- Holds a drone's cell and charging board, and locks into a tunnel in the body. Users pull it out by hand.
- Datum: tunnel floor z 0, tail opening y 0, y positive inward, x 0 in the middle.
- Tunnel: 29.3 wide, roof z 16.9, end stop y 80.6. In the mouth, 45° wedges fill the lower corners from x ±12.6 at the floor.
- Tunnel floor, 1.1 thick: catch hole 9 wide, y 6.75 to 10.95; thumb notch 12 wide, 3.9 deep.
- A separate lid closes the top, underside at z 15.7.
- Four fixed power blades in the tunnel enter the pack's receptacle: centres x 5, 7, 9 and 11, z 10.5 to 14.5, y 75.7 to 80.7.
- Contents: pouch cell 11 x 26 x 60, 35 g, which may swell 0.8; board 26.4 x 17 x 0.8 at the inner end, with a USB socket at x −8 and a receptacle 9.6 wide at x 8, both facing inward. The charger gives off 0.4 W.
- Release by thumb, 2 to 5 N. Full pack 46 g.
- 100,000 a year.

The case needs a spring, a box and two sockets' openings. One ABS moulding gives all three, with 1.1 mm walls and a 1.0 mm floor.

The latch is a tongue cut from the floor, 13 mm wide, 1.4 mm thick and 23.4 mm long. Its barb drops 0.8 mm below the tunnel's floor. Lifting it clear takes about 2.9 N at the thumb pad, with ABS at 2.2 GPa, and strains the root about 0.7%. Ribs hold the cell 2.75 mm above the case's floor, so the tongue has room to rise beneath it.

The lower edges are bevelled 2 mm to pass the wedges. A bulkhead keeps the cell off the board, and notches in the end wall let both sockets drop in from above with the board. Five floor slots cool the charger. The outer end is 32 mm wide and stands 4 mm out of the tail, which gives fingers a grip.

The part in build123d (millimetres):

```python
"""Battery case."""

import math
from functools import cache
from build123d import *

WALL, THIN = 1.1, 1.0  # the case's walls and the tunnel's floor; the case's floor and lid
DRAFT = 0.012  # 0.7 degrees
BELLY_Z = 6
DECK_Z = 24
TAIL_Y = -55
VENT_COLUMNS = (-9, -4.5, 0, 4.5, 9)
VENT = (1.8, 9)
PACK_END, PACK_END_W, PACK_FRONT, PACK_W = -59, 32, 25.5, 29.1
PACK_Z, LID_Z = BELLY_Z + WALL + 0.15, DECK_Z - 0.2 - THIN
PACK_KEY = 2
WELD_SEAM = 0.1
PACK_RIM = LID_Z - WELD_SEAM
CELL, CELL_Y, CELL_SWELL, CELL_RIB_X = (26, 60, 11), -24.2, 0.8, 9  # size 112660
CELL_Z = LID_Z - CELL_SWELL - CELL[2]
LATCH_ROOT = -33
LATCH_TIP = -56.4
LATCH_W = 13
LATCH_T = 1.4
LATCH_Y, LATCH_BARB, LATCH_PAD = -48, (8, 0.95), (10, 5, 3.9)  # the barb catches 0.8 deep; the thumb pad stands 2.6 proud of the belly
PACK_BOARD, PACK_BOARD_Y, PACK_BOARD_Z, USB_X = (26.4, 17, 0.8), 15.75, 15.5, -8
PACK_BOARD_TOP = PACK_BOARD_Z + PACK_BOARD[2]
INLET_X = 8
RECEPTACLE = (9.6, 7, 6)


def both(half):
    """The whole outline from its right half, which runs from tail to nose."""
    return [*half, *((-p[0], *p[1:]) for p in reversed(half))]


def sides(values, nose, tail):
    """A value for each edge of a whole outline, from those of its right half."""
    return [*values, nose, *reversed(values), tail]


def inset(corners, by):
    """An anticlockwise outline (x, y, radius) moved inward, by one amount or by one for each edge."""
    count = len(corners)
    by = by if isinstance(by, list) else [by] * count
    moved = []
    for i, corner in enumerate(corners):
        before, here, after = (Vector(*corners[(i + k) % count][:2]) for k in (-1, 0, 1))
        a, b = (here - before).normalized(), (after - here).normalized()
        turn = a.cross(b).Z
        point = here + (b * by[i - 1] - a * by[i]) / turn
        radius = [max(corner[2] - math.copysign(1, turn) * min(by[i - 1], by[i]), 0.3)] if len(corner) > 2 else []
        moved.append((point.X, point.Y, *radius))
    return moved


def outline(corners):
    """The face within corners (x, y) or (x, y, radius)."""
    runs = []
    for i, corner in enumerate(corners):
        before, here, after = (Vector(*corners[(i + k) % len(corners)][:2]) for k in (-1, 0, 1))
        a, b = (here - before).normalized(), (after - here).normalized()
        reach = corner[2] * math.tan(math.radians(a.get_angle(b)) / 2) if len(corner) > 2 else 0
        runs.append((here - a * reach, a, here + b * reach))
    edges = []
    for (start, way, end), (following, _, _) in zip(runs, runs[1:] + runs[:1]):
        if (end - start).length > 1e-6:
            edges.append(Edge.make_tangent_arc(start, way, end))
        if (following - end).length > 1e-6:
            edges.append(Edge.make_line(end, following))
    return Face(Wire(edges))


def oblong(x, y, width, length, radius=None):
    return [(x + i * width / 2, y + j * length / 2, *([radius] if radius else [])) for i, j in ((-1, -1), (1, -1), (1, 1), (-1, 1))]


def lofted(*levels):
    """A solid with straight flanks through (height, corners or face) levels."""
    faces = [(s if isinstance(s, Face) else outline(s)).moved(Pos(0, 0, z)) for z, s in levels]
    return Solid.make_loft([f.outer_wire() for f in faces], ruled=True)


def stack(shape, *levels):
    """One outline at several (height, inset) levels."""
    return lofted(*((z, shape(by) if callable(shape) else inset(shape, by)) for z, by in levels))


def drafted(corners, root, tip):
    """A pad, rib or pocket that narrows from the height of its root to that of its tip."""
    return stack(corners, (root, 0), (tip, DRAFT * abs(tip - root)))


def rib(a, b, root, tip, thickness=THIN):
    """A rib from a to b, that thick at its tip."""
    a, b = Vector(*a), Vector(*b)
    across = (b - a).normalized().cross(Vector(0, 0, 1)) * (thickness / 2 + DRAFT * abs(tip - root))
    return drafted([(p.X, p.Y) for p in (a + across, b + across, b - across, a - across)], root, tip)


def pair(shape):
    return [shape, shape.mirror(Plane.YZ)]


def pack_outline(by=0.0):
    step = TAIL_Y - 0.3
    return outline(inset(both([(PACK_END_W / 2, PACK_END, 1.3), (PACK_END_W / 2, step), (PACK_W / 2, step), (PACK_W / 2, PACK_FRONT, 1.6)]), by))


def keyed(by, flanks):
    """Insets of the pack's outline, with one of their own for its long flanks."""
    return sides([by, by, flanks], by, by)


def pack_notches():
    """They take a USB Micro-B socket and the blade receptacle."""
    return [stack(oblong(x, PACK_FRONT, width, 4), (PACK_BOARD_TOP - below, 0), (LID_Z, -0.3)) for x, width, below in ((USB_X, 8.4, 0.4), (INLET_X, RECEPTACLE[0] + 0.1, 0.15))]


def pack_room():
    return stack(pack_outline, (PACK_Z + THIN, keyed(THIN + 0.5, PACK_KEY + 0.65)), (PACK_Z + PACK_KEY + 0.45, WALL + 0.15), (LID_Z, WALL))


@cache
def make_battery_case():
    """It carries cell and board, which are soldered together from above before the lid goes on. Here the tunnel's floor is at z 7.1 and its tail opening at y -55."""
    floor, wall, bulkhead = PACK_Z + THIN, PACK_W / 2 - 0.6, PACK_BOARD_Y - PACK_BOARD[1] / 2 - 0.7
    (pad_w, pad_l, pad_h), (barb_w, barb_h) = LATCH_PAD, LATCH_BARB
    pad = oblong(0, LATCH_TIP + pad_l / 2 + 0.05, pad_w, pad_l - 0.1, 1)
    with BuildPart() as ribs:
        # the cell's bed and its rear stops, the bulkhead between cell and board, and the board's ledges
        add([*pair(rib((CELL_RIB_X, PACK_END), (CELL_RIB_X, bulkhead), floor - 0.1, CELL_Z, WALL + 0.15)), *(rib((-CELL_RIB_X, y), (CELL_RIB_X, y), floor - 0.1, CELL_Z, WALL) for y in (-28, -11))])
        add(pair(rib((CELL_RIB_X, PACK_END), (CELL_RIB_X, CELL_Y - CELL[1] / 2 - 0.2), CELL_Z, CELL_Z + 6, WALL)))
        add(rib((-wall, bulkhead), (wall, bulkhead), floor - 0.1, LID_Z - 2, WALL) - stack(oblong(0, bulkhead, 2 * (wall - 4.5), 4), (PACK_BOARD_TOP, 0), (LID_Z, -0.2)))
        add([half for y in (PACK_BOARD_Y - 4, PACK_BOARD_Y + 6) for half in pair(rib((wall - 2, y), (wall, y), floor - 0.1, PACK_BOARD_Z, WALL))])
    with BuildPart() as case:
        add(stack(pack_outline, (PACK_Z, keyed(0.95, PACK_KEY + 0.15)), (PACK_Z + 0.8, keyed(0.18, PACK_KEY - 0.65)), (PACK_Z + PACK_KEY, 0.16), (PACK_RIM, 0)))
        add([pack_room() - ribs.part, *pack_notches()], mode=Mode.SUBTRACT)
        with BuildSketch(Plane.XY.offset(PACK_Z)):
            with Locations((0, LATCH_ROOT)):
                Rectangle(LATCH_W + 2, LATCH_ROOT - LATCH_TIP + 1, align=(Align.CENTER, Align.MAX))
                Rectangle(LATCH_W, LATCH_ROOT - LATCH_TIP, align=(Align.CENTER, Align.MAX), mode=Mode.SUBTRACT)
            with Locations([(x, PACK_BOARD_Y) for x in VENT_COLUMNS]):  # air for the charger
                SlotOverall(VENT[1], VENT[0], rotation=90)
        extrude(amount=THIN, mode=Mode.SUBTRACT)
        with BuildSketch(Plane.YZ):  # the tongue is thicker than the floor, and runs out into it
            Polygon((LATCH_TIP, floor), (LATCH_ROOT + 4, floor), (LATCH_ROOT + 2, PACK_Z + LATCH_T), (LATCH_TIP, PACK_Z + LATCH_T), align=None)
        extrude(amount=LATCH_W / 2, both=True)
        with BuildSketch(Plane.YZ):  # barb
            Polygon((LATCH_Y, PACK_Z), (LATCH_Y, PACK_Z - barb_h), (LATCH_Y + 0.5, PACK_Z - barb_h), (LATCH_Y + 3.5, PACK_Z), align=None)
        extrude(amount=barb_w / 2, both=True)
        add(stack(pad, (PACK_Z, 0), (PACK_Z - pad_h + 0.5, 0.1), (PACK_Z - pad_h, 0.5)))
        add(stack(pad, (PACK_Z + LATCH_T, WALL), (PACK_Z - pad_h + WALL, WALL + 0.15)), mode=Mode.SUBTRACT)
    return case.part


result = make_battery_case()
```
